Design the shaft for a saw motor's armature, which runs at up to 26,700 rpm. Zero is the front bearing's front face; rearward is positive, in mm.

- Pinion: 7 bore, −13 to 0, touching the bearing. Woodruff key 2 x 2.6 (7 diameter, 1.8 deep in the shaft), centred at −6.5. A 7 x 0.8 circlip holds it in front.
- Front bearing: 9 bore, 0 to 8.
- Fan: 12.9 bore, pressed on from 10.5 to 17.
- Laminated core: 16 bore, 43 to 93. Commutator: 14 bore, 111 to 127. Each needs 1.5 of moulded insulation between it and the shaft.
- Rear bearing: 8 bore, 135.5 to 142.5. The housing's floor is at 143.5.

With the blade pinched, the pinion carries 1.95 N m. At −7.75 its teeth carry 251 N tangentially, 98 N radially and 101 N forward. The front bearing takes the 101 N. We make 60,000 a year.

The parts go on from both ends, so the steps fall from a 13 mm middle toward each end. The shaft is turned from 42CrMo4, the knurl rolled, the keyseat milled, and then hardened and tempered. That warps it by more than the bearings' fits allow, so it is then straightened, and the seats for the pinion and both bearings are ground to size.

- **Middle, 13 mm:** the most that leaves 1.5 mm of insulation in the core's 16 mm bore. Thickness matters here, because the first critical speed is estimated near 34,000 rpm, not far above the running speed. That is still to be tested.
- **Knurl, 13 mm over its crests:** with a plain middle, only friction and adhesion would turn the fan and the moulded insulation that carries the core. So 40 straight grooves, 0.25 mm deep, run from 10.5 to 15 under the fan and from 18 to 53 under the insulation, which keeps its 1.5 mm. A diamond knurl would ream the fan's bore as it is pressed on. The plain band between the grooves lets the insulation's mould seal on the shaft. If the core drove the whole 1.95 N m, the grooves would press on the insulation with only 1,950 / 6.4 / (40 × 35 × 0.25) = 0.9 MPa. They end 10 mm inside the core, ahead of mid-span, where the shaft bends most, and cost the critical speed less than 1%. They are rolled before hardening, on bands turned to about 12.9 mm, because rolling raises the metal between them.
- **Neck, 11 mm:** from 2 mm ahead of the commutator, it keeps the same insulation under the 14 mm bore.
- **Front shoulder:** the step from 9 to 13 mm passes the forward pull to the bearing.
- **Nose, 7 mm:** at the step behind the pinion, bending from the 251 N is 251 × 8 / (π × 7³ / 32) = 60 MPa, or about 75 MPa with the teeth's other forces. At the keyseat a 5.2 mm core remains, with 16 × 1,950 / (π × 5.2³) = 71 MPa of shear. Both are low for this steel.
- **Circlip groove, 6.7 mm:** it stops the pinion from pulling off forward.

The whole shaft is 158 mm long.

CAD program (CadQuery, mm):

```python
"""Armature shaft. Z runs rearward, and the front bearing's front face, the brief's zero, is at Z = 37."""

import cadquery as cq

PRESS = 0.01
RACE_FIT = 0.006
PINION_Z = 24
INNER_Z = 37
PINION_BORE = 7
PINION_KEY = (2, 2.6, 7, 1.8)
PINION_KEY_Z = PINION_Z + 6.5
PINION_CLIP = (6.7, 1.4, 0.8)
PINION_GROOVE_Z = PINION_Z - PINION_CLIP[2] - 0.1
STACK_Z = 80
STACK_L = 50
WINDING_END = 18
COMMUTATOR_Z = STACK_Z + STACK_L + WINDING_END
COMMUTATOR_L = 16
SHAFT_D = 13
NECK_D = 11
NECK_Z = COMMUTATOR_Z - 2
CREEPAGE = 8
SLEEVE_END = COMMUTATOR_Z + COMMUTATOR_L + CREEPAGE
REAR_Z = SLEEVE_END + 0.5
SHAFT = [(PINION_BORE + PRESS, PINION_Z - 2.5), (9 + RACE_FIT, INNER_Z + 0.2), (SHAFT_D, INNER_Z + 8), (NECK_D, NECK_Z),
         (8 + RACE_FIT, REAR_Z), (0, REAR_Z + 7)]
FAN_Z = 47.5
SLEEVE_Z = STACK_Z - WINDING_END - CREEPAGE
FAN_KNURL = (FAN_Z, SLEEVE_Z - 2)  # the mould for the insulation seals on the plain band behind it
SLEEVE_KNURL = (SLEEVE_Z + 1, STACK_Z + 10)
KNURL_GROOVES = 40
KNURL_DEPTH = 0.25


def turned(*points):
    """Round about Z, from the (radius, z) corners of its section."""
    return cq.Workplane("XZ").polyline(points).close().revolve(360, (0, 0, 0), (0, 1, 0))


def ring(outer, inner, length, z=0):
    return cq.Workplane("XY", origin=(0, 0, z)).circle(outer / 2).circle(inner / 2).extrude(length)


def shaft_outline(steps, edge=0.3):
    """The (radius, z) corners of a stepped shaft with broken edges."""
    points, before = [], 0
    for d, z in steps:
        r = d / 2
        points += [(before, z), (r - edge, z), (r, z + edge)] if r > before else [(before, z - edge), (before - edge, z), (r, z)]
        before = r
    return points


def knurl(z0, z1):
    """The straight V grooves of a knurl, whose crests stay at the middle's full diameter."""
    return (cq.Workplane("XY", origin=(0, 0, z0)).polarArray(SHAFT_D / 2, 0, 360, KNURL_GROOVES)
            .polygon(4, 2 * KNURL_DEPTH).extrude(z1 - z0))


def key_place(key, d, z):
    """The centre of a Woodruff key's arc, on the +X side of a shaft."""
    return (d / 2 - key[3] + key[2] / 2, 0, z)


steps = SHAFT
key = PINION_KEY
d = PINION_BORE
key_z = PINION_KEY_Z
circlip = PINION_CLIP
groove_z = PINION_GROOVE_Z

key_seat = cq.Workplane("XZ", origin=key_place(key, d, key_z)).circle(key[2] / 2).extrude(key[0] / 2, both=True)

result = (
    turned(*shaft_outline(steps))
    .cut(ring(d + 1, circlip[0], circlip[2] + 0.1, groove_z))  # DIN 471 groove
    .cut(key_seat)
    .cut(knurl(*FAN_KNURL))
    .cut(knurl(*SLEEVE_KNURL))
)
```
